- Makes the joint airtight where dusty air enters a robot vacuum's removable bin, at up to 17 kPa below the room.
- Datum: the upper edge of the bin's front face, at its middle.
- The bin's inlet is 54 mm wide and runs from 5 to 20 mm below the datum.
- Facing it at a distance of 1 mm is a duct's flat flange, 78 mm wide and reaching 24.5 mm down. The duct's mouth, 54 mm wide, runs from 3 to 21.2 mm down.
- The bin is lifted straight up and pushed back down for emptying, so the two faces slide past each other.
- One per robot, 50,000 a year.

Because the bin slides in from above, nothing presses the joint together; the seal must bring its own force and still let the bin pass. Soft foam, 1.5 mm thick in the 1 mm gap, is squeezed by a third. A harder rubber would need closer mouldings or make the bin stick.

I glue it to the bin, where the owner can see and wipe it. The frame is 77 × 24 mm, half a millimetre inside the flange's sides and lower edge, so that it doesn't catch on the way down. The 3 mm corners help with that too.

Its window is the inlet's own 54 × 15 mm. Foam therefore bears on the flange for 3 mm above the duct's mouth, 2.8 below it and 11.5 at either side.

It is a flat shape from sheet, cut with one steel-rule die.

The model, in CadQuery:

```python
"""Inlet gasket, lying flat. The origin is the datum; y points up the bin's face, and z from the bin toward the duct.
DECK is the datum's height above the floor under the robot; the heights in INLET and FLANGES count from that floor too."""

import cadquery as cq

DECK = 75
BIN_FOAM = 1.5
INLET = (-27, 27, 55, 70)
FLANGES = {"inlet": (39, 50.5), "filter": (42, 34), "outlet": (14, 22)}         # half the width and the lower edge of each duct's flange


def plate(x0, x1, y0, y1, thickness, r):
    """A flat plate on the XY plane, with corners of radius r."""
    return (
        cq.Workplane("XY", origin=((x0 + x1) / 2, (y0 + y1) / 2, 0))
        .rect(x1 - x0, y1 - y0)
        .extrude(thickness)
        .edges("|Z")
        .fillet(r)
    )


name = "inlet"
window = plate(INLET[0], INLET[1], INLET[2] - DECK, INLET[3] - DECK, BIN_FOAM, r=3)

half, low = FLANGES[name]
gasket = plate(0.5 - half, half - 0.5, low + 0.5 - DECK, 0, BIN_FOAM, r=3).cut(window)

result = gasket
```
